In a pin-and-beam toy vehicle, some axles and pins cross an empty 8 mm module. This piece fills it, so that the neighbours cannot slide together.

- The neighbours' faces stand 8.2 mm apart.
- It goes over a 4.8 mm cross axle, which in one place turns, or over a pin whose slightly oval shank measures 4.97 mm and should be held lightly.
- The pin's collar is 5.9 mm wide and 1.6 mm high. It straddles the joint with one neighbour, so 0.8 mm of it lies on this piece's side. In other builds a pin may also end in it from either side, with lips 5.5 mm across.
- A beam's flank lies 4.3 mm from the axis.
- It carries only light end thrust.
- 420,000 a year, used indoors.

A plain round sleeve does this job, with no right way up for a child to find. At 7.8 mm long it leaves 0.4 mm of play in the gap. At 7.4 mm across it clears the beam beside it by 0.6 mm.

The 4.9 mm bore lets a cross axle turn, yet pinches the oval pin by 0.07 mm. Counterbores of 6.2 × 0.8 mm at both ends take a collar or sprung lips. The wall is 1.25 mm along the bore and 0.6 mm round the counterbores, enough for light thrust.

Injection-moulded ABS matches the beams. The mould parts at mid-length and the outside leans 0.6 degrees each way, so both halves let go without slides.

CAD program (OpenSCAD, mm):

```openscad
// Spacer.

$fn = 96;

M = 8;  // module: hole pitch of the usual pin-and-beam system
PLAY = 0.1;  // each face stands this far inside its module
DRAFT = 0.6;  // flanks lean so far from the parting line
BEAM_W = 7.4;
BEAM_T = M - 2 * PLAY;
HOLE_D = 4.9;  // the system's pin hole
SINK_D = 6.2;  // its counterbore, for a pin's collar or lip
SINK = 0.8;
SEAT = BEAM_T / 2 - SINK;  // floor of the counterbore from the middle
LEAD = 0.15;

// A round boss on the z axis that narrows from the parting line to both ends.
module post(diameter, tip) {
    slope = tip * tan(DRAFT);
    rotate_extrude()
        polygon([
            [0, -tip],
            [diameter / 2 - slope, -tip],
            [diameter / 2, 0],
            [diameter / 2 - slope, tip],
            [0, tip]
        ]);
}

// The system's pin hole along z, counterbored at both ends.
module pin_hole() {
    bore = HOLE_D / 2;
    sink = SINK_D / 2;
    end = SEAT + SINK + PLAY;
    near = [
        [bore, SEAT - LEAD],
        [bore + LEAD, SEAT],
        [sink - 0.06, SEAT],
        [sink + 0.02, end],
        [0, end]
    ];
    far = [for (i = [len(near) - 1 : -1 : 0]) [near[i][0], -near[i][1]]];
    rotate_extrude()
        polygon(concat(far, near));
}

difference() {
    post(BEAM_W, BEAM_T / 2);
    pin_hole();
}
```
